Behind a servo motor's rear shield sit an encoder, 37 mm across and 32 mm high with its plug, and loops of wire that reach 41 mm from the shield's face. Below the encoder, the winding's plug reaches 27.7 mm from the motor axis and 24 mm from that face. This cover keeps dust and coolant splashes off them and carries two cable outlets. From that face and the motor axis: a locating ring of 28.5 mm radius stands 3 mm high; four M3 screws lie at 34.5 mm radius on the diagonals; a 1 mm gasket must be squeezed to 0.8. The outlets, 32 mm wide and 24 mm long in the motor's direction, seat 33 mm from the axis, on top and on the right as seen from the shaft end, centred 23.8 mm back. Each has M3 screws 11 mm to either side and a 9 mm wire passage 3 mm further back. Keep 5.5 mm clear round the mounting-bolt axes, at 45 mm radius on the diagonals. Yearly need: 4,000.

A deep, closed shape with pads and screw bosses, 4,000 times a year, suits die casting in A380. Only the two outlet pads need machining.

The body is an octagon 62 mm across with 2.2 mm walls at its mouth. Its room is 57.6 mm across there, so it drops over the locating ring with little play. Further in, its lower wall clears the winding's plug by 0.5 mm. It is 44 mm high with a 2.5 mm roof, which leaves over 1 mm above the wire loops. The sides have 1.3 degrees of draft.

Round each foot screw a cast stop stands 0.8 mm proud. It meets the shield directly, so the gasket is squeezed by 20 % however hard the screw is turned.

The outlets' M3 holes are 7.5 mm deep, more than the wall. Columns cast down from the roof stand behind them, so the holes stay blind and let no coolant in. The foot's corners are cut back and rounded to leave the mounting bolts their way.

The model, in build123d:

```python
"""Encoder cover. z = 0 is the foot's gasket face, 0.8 mm behind the shield's face, and +Z runs rearward; -Y is up, and +X is right as seen from the shaft end."""

import math
from functools import cache
from build123d import *

FRAME = 80
COVER_L = 44
CAST_DRAFT = 1.5
CORE_DRAFT = 3
CAST_FILLET = 1.2
M3_CLEAR = 3.4
COVER_AF, COVER_R, COVER_WALL, COVER_END, COVER_DRAFT = 62, 5, 2.2, 2.5, 1.3
COVER_FOOT, FOOT_T, COVER_SCREW_R, FOOT_TIP, PAD_W, PAD_STOCK, PAD_THROUGH = 66, 3, 34.5, 28.3, 32, 1.1, 8
PAD_TAP, PAD_RIB_D, PAD_RIB_AT = (6, 7.5), 8, 27  # blind: depth of thread and hole
GASKET_SET = 0.8
STOP_D = 5.4
LEAD_HOLE = 9
LEAD_HOLE_AT = (0, 3)
OUTLET = (32, 24, 17)
OUTLET_SCREW = 11
OUTLET_AT = 23
OUTLET_SIDES = (0, 90)


def polar(r, degrees):
    return r * math.cos(math.radians(degrees)), r * math.sin(math.radians(degrees))


def quarters(x, y):
    return [(x, y), (-y, x), (-x, -y), (y, -x)]


def all_round(quarter):
    """Corners (x, y, radius) of one quarter, repeated at quarter turns."""
    return [(*quarters(x, y)[k], r) for k in range(4) for x, y, r in quarter]


def turned(corners, degrees):
    c, s = polar(1, degrees)
    return [(x * c - y * s, x * s + y * c, *r) for x, y, *r in corners]


def outline(corners, plane=Plane.XY):
    """A closed sketch through (x, y) or (x, y, radius of that corner)."""
    points = [c[:2] for c in corners]
    clockwise = sum((b[0] - a[0]) * (b[1] + a[1]) for a, b in zip(points, points[1:] + points[:1])) > 0
    with BuildSketch(plane) as sketch:
        Polygon(*(points[::-1] if clockwise else points), align=None)
        for radius in sorted({c[2] for c in corners if len(c) > 2}):
            spots = [Vector(*c[:2]) for c in corners if c[2:] == (radius,)]
            fillet([v for v in sketch.vertices() if any((Vector(v) - s).length < 1e-5 for s in spots)], radius)
    return sketch.sketch


def rectangle(x0, x1, y0, y1, radius=0):
    return [(x, y, radius) if radius else (x, y) for x, y in ((x0, y0), (x1, y0), (x1, y1), (x0, y1))]


def discs(points, d, plane=Plane.XY):
    with BuildSketch(plane) as sketch:
        with Locations(*points):
            Circle(d / 2)
    return sketch.sketch


def squares(points, size, plane=Plane.XY):
    with BuildSketch(plane) as sketch:
        with Locations(*points):
            Rectangle(size, size)
    return sketch.sketch


def level(z):
    return Plane.XY.offset(z)


COVER_SCREWS = [polar(COVER_SCREW_R, 45 + 90 * k) for k in range(4)]


def octagon(across, radius):
    return [(*polar(across / 2 / math.cos(math.pi / 8), 22.5 + 45 * k), radius) for k in range(8)]


COVER_FOOT_CORNERS = all_round([(COVER_FOOT / 2, PAD_W / 2 - 1, COVER_R), (FOOT_TIP, FOOT_TIP, COVER_R), (PAD_W / 2 - 1, COVER_FOOT / 2, COVER_R)])
OUTLET_SCREWS = [(-OUTLET_SCREW, 0), (OUTLET_SCREW, 0)]
PADS = [Plane(Rot(0, 0, side) * Location((0, -COVER_FOOT / 2, OUTLET_AT), (90, 0, 0))) for side in OUTLET_SIDES]


@cache
def encoder_cover_casting():
    roof = COVER_L - COVER_END
    with BuildPart() as part:
        extrude(outline(octagon(COVER_AF, COVER_R)), amount=COVER_L, taper=COVER_DRAFT)
        fillet(part.faces().sort_by(Axis.Z)[-1].edges(), 2)
        extrude(outline(COVER_FOOT_CORNERS), amount=FOOT_T, taper=CORE_DRAFT)
        with BuildSketch():  # pads for the outlets
            with Locations(*[Rot(0, 0, side) for side in OUTLET_SIDES]):
                add(outline(rectangle(-PAD_W / 2 - 0.8, PAD_W / 2 + 0.8, -COVER_FOOT / 2 - PAD_STOCK, -PAD_W / 2 - 4, 1.5)))
        extrude(amount=OUTLET_AT + OUTLET[1] / 2 + 1, taper=COVER_DRAFT)
        with BuildPart(mode=Mode.SUBTRACT) as room:
            extrude(outline(octagon(COVER_AF - 2 * COVER_WALL, COVER_R - COVER_WALL + 1)), amount=roof, taper=COVER_DRAFT + 0.2)
            fillet(room.faces().sort_by(Axis.Z)[-1].edges(), CAST_FILLET)
            ribs = [p for side in OUTLET_SIDES for p in turned([(x, -PAD_RIB_AT) for x, _ in OUTLET_SCREWS], side)]  # they keep the outlets' screw holes blind
            extrude(discs(ribs, PAD_RIB_D, level(roof)), amount=OUTLET_AT - PAD_RIB_D / 2 - roof, taper=CAST_DRAFT, mode=Mode.SUBTRACT)
        extrude(discs(COVER_SCREWS, STOP_D), amount=-GASKET_SET, taper=CORE_DRAFT)
        for amount in (FOOT_T, -GASKET_SET):
            extrude(discs(COVER_SCREWS, M3_CLEAR), amount=amount, taper=-CORE_DRAFT, mode=Mode.SUBTRACT)
    return part.part


with BuildPart() as part:
    add(encoder_cover_casting())
    for plane in PADS:
        extrude(squares([(0, 0)], FRAME, plane), amount=3, mode=Mode.SUBTRACT)
        extrude(discs([LEAD_HOLE_AT], LEAD_HOLE, plane), amount=-PAD_THROUGH, mode=Mode.SUBTRACT)
        extrude(discs(OUTLET_SCREWS, 3, plane), amount=-PAD_TAP[0], mode=Mode.SUBTRACT)
        extrude(discs(OUTLET_SCREWS, 2.5, plane), amount=-PAD_TAP[1], mode=Mode.SUBTRACT)

result = part.part
```
